A drone's 79 g battery slides out backward, and this part keeps it in until a thumb presses it. It belongs to the battery's lid. The datum is the midpoint between two 1.5 mm pins in the lid, at x ±4.5, at the height of the lid's flat top.

The lid can support the part from 3 mm ahead of the pins to 5 mm behind them, in a bed 1.4 mm deep, and the two will be welded there. Further back the lid is open below the part. The drone's roof has a fixed catch, 18 mm wide, whose front face is 19.4 mm behind the pins and whose lower edge is 0.4 mm above the datum. The thumb reaches the part from 21 to 26 mm behind the pins, where the surrounding skin falls from 2.5 to 0.9 mm above the datum. A post stops the part's end after about 2 mm of downward travel.

It should click home by itself, free with less than 10 N, and hold 15 N of pull.

Spring, hook and button can be one PC-ABS moulding, since the movement is small. The spring is a leaf 18 mm wide and 1.4 mm thick, flush with the lid's top, with two 1.7 mm holes for the pins in its foot.

A barb 10 mm wide stands 1.3 mm above the leaf and so bites 0.9 mm behind the catch. Its rear face is upright to hold the pull: 15 N on 9 mm² is under 2 MPa. Its front slopes, so pushing the pack in bends the leaf down unaided. Play of 0.4 mm behind the barb lets it snap up.

Beyond the barb, a trapezoid tab rises 3.2 mm above the leaf. It stands 0.7 mm out of the skin at its front and about 2.3 mm at its rear, enough for a thumb. It is hollow from below, to keep the walls near 1 mm.

Beam theory gives 5 to 8 N to free the barb, depending on where the thumb presses, which a test should confirm. At the post, 2.2 mm at 21 mm from the root strains the leaf by about 1%.

The part in build123d (millimetres):

```python
"""Battery latch. A leaf with a barb that hooks onto the roof's catch, and the tab that frees it.

+y points backward and +z up; the datum between the pins lies at (0, 31, 49)."""

import math
from build123d import *

WALL = 1.2  # top of the tab
THIN = 1.0  # side walls of the tab
DRAFT = math.tan(math.radians(1))
PACK_ROOF = 49
LATCH_FOOT = 28
LATCH_W = 18
LATCH_T = 1.4
LATCH_PINS = [(4.5, 31)]
TAB_PLAN = [(6.3, 56.8, 0.5), (LATCH_W / 2, 52.1, 0.4)]
TAB_TOP = 52.2
TAB_FLARE = 0.1
LATCH_CATCH = 50.4
LATCH_BITE = 0.9
PACK_PLAY = 0.4
LATCH_Z = PACK_ROOF - LATCH_T


def both(half):
    """A closed plan from its left half."""
    return half + [(-x, *rest) for x, *rest in reversed(half) if x]


def outline(corners, inset=0.0, plane=Plane.XY):
    """A closed outline through corners (a, b, radius), drawn in by inset."""
    points = [Vector(c[0], c[1]) for c in corners]
    sense = math.copysign(1, sum(a.cross(b).Z for a, b in zip(points, points[1:] + points[:1])))
    runs = []
    for k, corner in enumerate(corners):
        a, b = (points[k] - points[k - 1]).normalized(), (points[(k + 1) % len(points)] - points[k]).normalized()
        turn = math.atan2(a.cross(b).Z, a.dot(b))
        at = points[k] + Vector(0, 0, sense).cross(a + b) * (inset / (1 + a.dot(b)))
        if len(corner) < 3 or not corner[2]:
            runs.append([at])
            continue
        radius = max(corner[2] - inset * math.copysign(1, turn * sense), 0.2)
        reach = radius * math.tan(abs(turn) / 2)
        runs.append([at - a * reach, at + (b - a).normalized() * (radius / math.cos(turn / 2) - radius), at + b * reach])
    edges = []
    for run, after in zip(runs, runs[1:] + runs[:1]):
        edges += [Edge.make_three_point_arc(*run)] if len(run) > 1 else []
        edges.append(Edge.make_line(run[-1], after[0]))
    return Wire(edges).moved(plane.location)


def prism(corners, *levels, plane=Plane.XY):
    """A solid through an outline at levels (height, inset)."""
    return Solid.make_loft([outline(corners, inset, plane.offset(z)) for z, inset in levels], ruled=True)


def slab(corners, z0, z1, inset=0.0, plane=Plane.XY):
    """A straight extrusion of an outline."""
    return Solid.extrude(Face(outline(corners, inset, plane.offset(z0))), plane.z_dir * (z1 - z0))


def taper(corners, z0, z1, inset=0.0, plane=Plane.XY):
    """An extrusion that narrows by the draft from z0 to z1."""
    return prism(corners, (z0, inset), (z1, inset + abs(z1 - z0) * DRAFT), plane=plane)


def eased(solid, radius, end, axis=Axis.Z):
    """The solid with the rim of its first (end 0) or last (-1) face along axis rounded."""
    return solid.fillet(radius, solid.faces().sort_by(axis)[end].edges())


def rod(at, d, z0, z1, plane=Plane.XY):
    return Solid.make_cylinder(d / 2, abs(z1 - z0), Plane(plane.from_local_coords((*at, min(z0, z1))), plane.x_dir, plane.z_dir))


def sides(*places):
    return [(s * x, y) for x, y in places for s in (1, -1)]


def latch_plan(foot):
    """The leaf from y = foot, with the base of the tab at its end."""
    return both([TAB_PLAN[0], (LATCH_W / 2, TAB_PLAN[1][1], 1.5), (LATCH_W / 2, foot, 1)])


def tab_core():
    """The hollow under the tab"""
    return taper(both(TAB_PLAN), LATCH_Z, TAB_TOP - WALL, THIN)


catch, barb = PACK_ROOF + PACK_PLAY + LATCH_BITE, LATCH_CATCH - PACK_PLAY
with BuildPart() as latch:
    add(eased(prism(both(TAB_PLAN), (LATCH_Z, -TAB_FLARE), (TAB_TOP, 0)), 0.2, -1))
    add(slab(latch_plan(LATCH_FOOT), LATCH_Z, PACK_ROOF))  # leaf
    add(slab([(barb - 3.2, PACK_ROOF), (barb - 0.5, catch), (barb, catch), (barb, PACK_ROOF)], -5, 5, plane=Plane.YZ))  # barb
    add(tab_core(), mode=Mode.SUBTRACT)
    add([rod(at, 1.7, LATCH_Z, PACK_ROOF) for at in sides(*LATCH_PINS)], mode=Mode.SUBTRACT)

result = latch.part
```
